This housing joins a robot wrist's bending axis (Y) to its tool axis (X); the datum is their crossing. At Y = 75 mm it takes a reducer with a 164 mm spigot, 33 deep, and 16 M8 screws on a 190 circle. At Y = -93 it takes a 65 x 90 x 13 bearing behind a 10 mm seal. At X = 142 sits the tool reducer: 144 spigot, 12 deep, 16 M8 on 165. Inside, a 65 mm bearing sleeve seats at X = 114.5 with four M5 on 77.

It swings ±125 degrees between cheeks at Y = -97 and 102; end buffers strike at X = 138, Z = ±93. Zeroing needs a notch at X = 96, Y = -93, and a seat for a 20 x 56 gauge block at X = 123, Y = 92. The payload is 150 kg at X = 470; peak drive torque is 2,300 N m. It holds oil. Yearly: 400.

Two crossing bores with an oil room between them call for a hollow casting, and 400 a year suits sand. I use A356, heat-treated to T6, because this weight hangs at the end of the arm. One core forms the inside and rests in all three openings.

The body is a barrel round Y, 212 mm across at the reducer and tapering toward the small bearing, with a 184 mm nose along X. The nose keeps 20 mm round its 144 mm spigot, enough for the M8 threads. The 2,300 N m peak puts 2,300 / (16 × 0.095) = 1.5 kN across each screw of the larger circle.

Flat pads on the nose meet the buffers. A lug beside it carries the gauge block, and a small boss the notch. Two drilled 10 mm ways lead oil to the tool reducer, and one plug at the back fills or drains, depending on how the wrist is turned. All seats are milled from four sides.

The shoulder behind the small bearing, at Y = -69, has a recess 80 mm across and 1 mm deep, so that it touches the outer ring only. The cored hole there is 72 mm across and the bearing's inner ring about 73, so on a plain shoulder the ring would rub by some 0.5 mm all round.

The part in FreeCAD (millimetres):

```python
"""Swing housing."""

import math

import FreeCAD as App
import Part
from FreeCAD import Vector

GAUGE_PIN_D = 4
NOTCH_D = 7
PX = Vector(1, 0, 0)
NX = Vector(-1, 0, 0)
PY = Vector(0, 1, 0)
NY = Vector(0, -1, 0)
PZ = Vector(0, 0, 1)
STOCK = 4  # machining stock on castings
PRESS = 0.025
LEAD_IN = 0.5
PITCH = {5: 0.8, 8: 1.25, 10: 1.5}
PLUG_L = 10
CHEEK_R = 82
SWING_R, SWING_FACE, SWING_BACK, NOSE_R, NOSE_FACE, SWING_LUG = 106, 75, -93, 92, 142, (66, 92)
GAUGE_BLOCK_X = 123
GAUGE_BLOCK_SCREWS = [(0, -23), (0, 23)]
SWING_BARREL = [(SWING_R, 20), (101, -25), (88, -65), (66, SWING_BACK - STOCK)]  # r, y
A5_D = 164
A5_SEAT = 42
A5_CIRCLE = 190
A5_SCREWS = [q + a for q in (0, 180) for a in (18, 34, 50, 66, 98, 130, 146, 162)]
A6_D = 144
A6_SEAT = 130
A6_CIRCLE = 165
A6_OUT_D = 116
SWING_PAD = NOSE_R + 1
SHIM_T = 0.5  # each bevel gear is set for contact and backlash by its shim, chosen from 0.2 to 0.8 in steps of 0.05
SLEEVE_D = 65
SLEEVE_SEAT = 115
SLEEVE_FLANGE_D = 88
SLEEVE_CIRCLE = 77


def at(point, way):
    """A frame at a point with its z along a main axis; its x lies along X, or along Y if the way does."""
    x = PY if abs(way.x) > 0.99 else PX
    return App.Placement(Vector(*point), App.Rotation(x, way.cross(x), way, "ZXY"))


def polar(r, angle):
    return r * math.cos(math.radians(angle)), r * math.sin(math.radians(angle))


def circle_of(d, angles, first=0):
    """Points on a pitch circle: at the angles given, or so many evenly spaced."""
    if isinstance(angles, int):
        angles = [360 * k / angles for k in range(angles)]
    return [polar(d / 2, first + a) for a in angles]


ALONG_X = at((0, 0, 0), PX)
ALONG_Y = at((0, 0, 0), PY) * App.Placement(Vector(0, 0, 0), App.Rotation(PZ, 180))


def rounded(w, h, r, x, z):
    """A rectangle with round corners, level at height z and centred on the X axis at x."""
    arcs = []
    for k, (sx, sy) in enumerate(((1, 1), (-1, 1), (-1, -1), (1, -1))):
        centre = Vector(x + sx * (w / 2 - r), sy * (h / 2 - r), z)
        arcs.append(Part.makeCircle(r, centre, PZ, 90 * k, 90 * k + 90))
    edges = []
    for a, b in zip(arcs, arcs[1:] + arcs[:1]):
        edges += [a, Part.makeLine(a.valueAt(a.LastParameter), b.valueAt(b.FirstParameter))]
    return Part.Wire(edges)


def turned(points, frame):
    """Revolves a half section of (r, z) corners about a frame's z; a list among them is a smooth curve."""
    runs = [[Vector(r, 0, z) for r, z in (p if isinstance(p, list) else [p])] for p in points]
    edges = []
    for a, b in zip(runs, runs[1:] + runs[:1]):
        if len(a) > 1:
            curve = Part.BSplineCurve()
            curve.interpolate(a)
            edges.append(curve.toShape())
        edges.append(Part.makeLine(a[-1], b[0]))
    solid = Part.Face(Part.Wire(edges)).revolve(Vector(0, 0, 0), PZ, 360)
    return solid.transformed(frame.toMatrix())


def seat(frame, d, inner=0, height=STOCK + 1, bore=False):
    """A round floor, cleared to 1 over its mouth; a bore has a lead-in."""
    r = d / 2
    section = [(r, 0)]
    if bore:
        section += [(r, height - 1 - LEAD_IN), (r + LEAD_IN, height - 1)]
        r += LEAD_IN
    section += [(r, height), (inner / 2, height), (inner / 2, 0)]
    return turned(section, frame)


def holes(frame, points, d, depth, kind="drill", above=0):
    """kind: drill, tap, flat or notch; above: cleared over the frame"""
    r = d / 2
    section = [(0, above), (r, above), (r, -depth)]
    if kind == "tap":  # the core hole runs on three pitches
        r -= PITCH[d] / 2
        section += [(r, -depth), (r, -depth - 3 * PITCH[d])]
    tip = {"tap": 0.36, "drill": 0.36, "notch": 0.6, "flat": 0}[kind]
    section.append((0, section[-1][1] - r * tip))
    return [turned(section, frame * App.Placement(Vector(x, y, 0), App.Rotation())) for x, y in points]


def plug_hole(frame, depth, sunk=3):
    """An M10 port for an oil plug."""
    return [
        *holes(frame, [(0, 0)], 20, 0, "flat", sunk),
        *holes(frame, [(0, 0)], 10, PLUG_L + 3, "tap"),
        *holes(frame, [(0, 0)], 8.5, depth),
    ]


SLEEVE_POINTS = circle_of(SLEEVE_CIRCLE, 4, 45)


def sleeve_seat(depth, height=3.5):
    x = SLEEVE_SEAT - SHIM_T
    face = at((x, 0, 0), PX)
    return [
        seat(face, SLEEVE_FLANGE_D + 3, SLEEVE_D - 14, height),
        seat(at((x - depth, 0, 0), PX), SLEEVE_D, SLEEVE_D - 24, depth + 1, True),
        *holes(face, SLEEVE_POINTS, 5, 12, "tap"),
    ]


SWING_TOP, NOSE = at((0, SWING_FACE, 0), PY), at((NOSE_FACE, 0, 0), PX)
GAUGE_BLOCK_SEAT = at((GAUGE_BLOCK_X, SWING_LUG[1], 0), PY)
A5_NOTCH = at((CHEEK_R + 14, SWING_BACK, 0), NY)  # the V that a cartridge's pin finds
SWING_PLUG = at((-SWING_R + 5, 0, 0), NX)


def swing_skin():
    half, top = SWING_LUG
    barrel = turned([(0, SWING_FACE + STOCK), (SWING_R, SWING_FACE + STOCK), SWING_BARREL, (0, SWING_BACK - STOCK)], ALONG_Y)
    nose = turned([(0, 10), [(70, 10), (82, 60), (NOSE_R - 2, 105), (NOSE_R, NOSE_FACE + STOCK)], (0, NOSE_FACE + STOCK)], ALONG_X)
    lug = Part.makeBox(NOSE_FACE - 3 - 70, top + 2 - 20, 2 * half, Vector(70, 20, -half))
    lug = lug.makeFillet(8, [e for e in lug.Edges if e.CenterOfMass.y > top + 1 and abs(e.CenterOfMass.z) > half - 1])
    boss = turned([(0, -12), (14, -12), (9, STOCK), (0, STOCK)], A5_NOTCH)
    stops = []
    flare = 22 * math.tan(math.radians(15))
    for side in (1, -1):  # stop pads
        outer = rounded(90, 34, 12, 118, side * SWING_PAD)
        inner = rounded(90 + 2 * flare, 34 + 2 * flare, 12 + flare, 118, side * (SWING_PAD - 22))
        stops.append(Part.makeLoft([outer, inner], True, True))
    skin = barrel.fuse([nose, lug, boss, *stops]).removeSplitter()
    return skin.cut(Part.makeCylinder(1.5 * NOSE_R, 40 - STOCK, Vector(NOSE_FACE + STOCK, 0, 0), PX))


def swing_room():
    room = turned([(0, 100), (A5_D / 2 - STOCK, 100), (A5_D / 2 - STOCK, A5_SEAT - 2), (62, A5_SEAT - 2), (66, 0), (56, -48), (36, -60), (36, -100), (0, -100)], ALONG_Y)
    room = room.cut(Part.makeCylinder((SLEEVE_D + 18) / 2, 54, Vector(46, -2, 0), PX))
    bore = turned([(0, 0), (SLEEVE_D / 2 - STOCK, 0), (SLEEVE_D / 2 - STOCK, SLEEVE_SEAT + 2), (A6_OUT_D / 2 + 3, SLEEVE_SEAT + 2), (A6_OUT_D / 2 + 4, A6_SEAT - 2), (A6_D / 2 - STOCK, A6_SEAT - 2), (A6_D / 2 - STOCK, 150), (0, 150)], ALONG_X)
    return room.fuse(bore).removeSplitter()


SWING_CUTS = [
    seat(SWING_TOP, 2 * SWING_R + 4, A5_D - 14, 20),
    seat(at((0, A5_SEAT - 1, 0), PY), A5_D, A5_D - 24, SWING_FACE - A5_SEAT + 2, True),
    *holes(SWING_TOP, circle_of(A5_CIRCLE, A5_SCREWS), 8, 18, "tap"),
    seat(at((0, SWING_BACK, 0), NY), 150, 66),
    seat(at((0, SWING_BACK + 24, 0), NY), 90 - PRESS, 66, 25, True),
    seat(at((0, SWING_BACK + 25, 0), NY), 80, 66, 2),  # a recess keeps the shoulder off the bearing's inner ring
    seat(NOSE, 2 * NOSE_R + 10, A6_D - 14),
    seat(at((A6_SEAT - 1, 0, 0), PX), A6_D, A6_D - 24, NOSE_FACE - A6_SEAT + 2, True),
    *holes(NOSE, circle_of(A6_CIRCLE, 16, 11.25), 8, 17, "tap"),
    *holes(at((A6_SEAT - 1, 0, 0), PX), [(0, -55), (0, 55)], 10, 98),  # oil ways to the A6 reducer
    *sleeve_seat(70),
    *plug_hole(SWING_PLUG, 40, 6),
    seat(A5_NOTCH, 30),
    *holes(A5_NOTCH, [(0, 0)], NOTCH_D, 0.5, "notch", 1),
    Part.makeBox(78, 3, 2 * SWING_LUG[0] + 4, Vector(GAUGE_BLOCK_X - 16 - 39, SWING_LUG[1], -SWING_LUG[0] - 2)),
    *holes(GAUGE_BLOCK_SEAT, GAUGE_BLOCK_SCREWS, 5, 10, "tap"),
    *holes(GAUGE_BLOCK_SEAT, [(0, 0)], GAUGE_PIN_D + 1, 33),
]
skin = swing_skin()
room = swing_room()

result = skin.cut(room).cut(SWING_CUTS).removeSplitter()
Part.show(result)
```
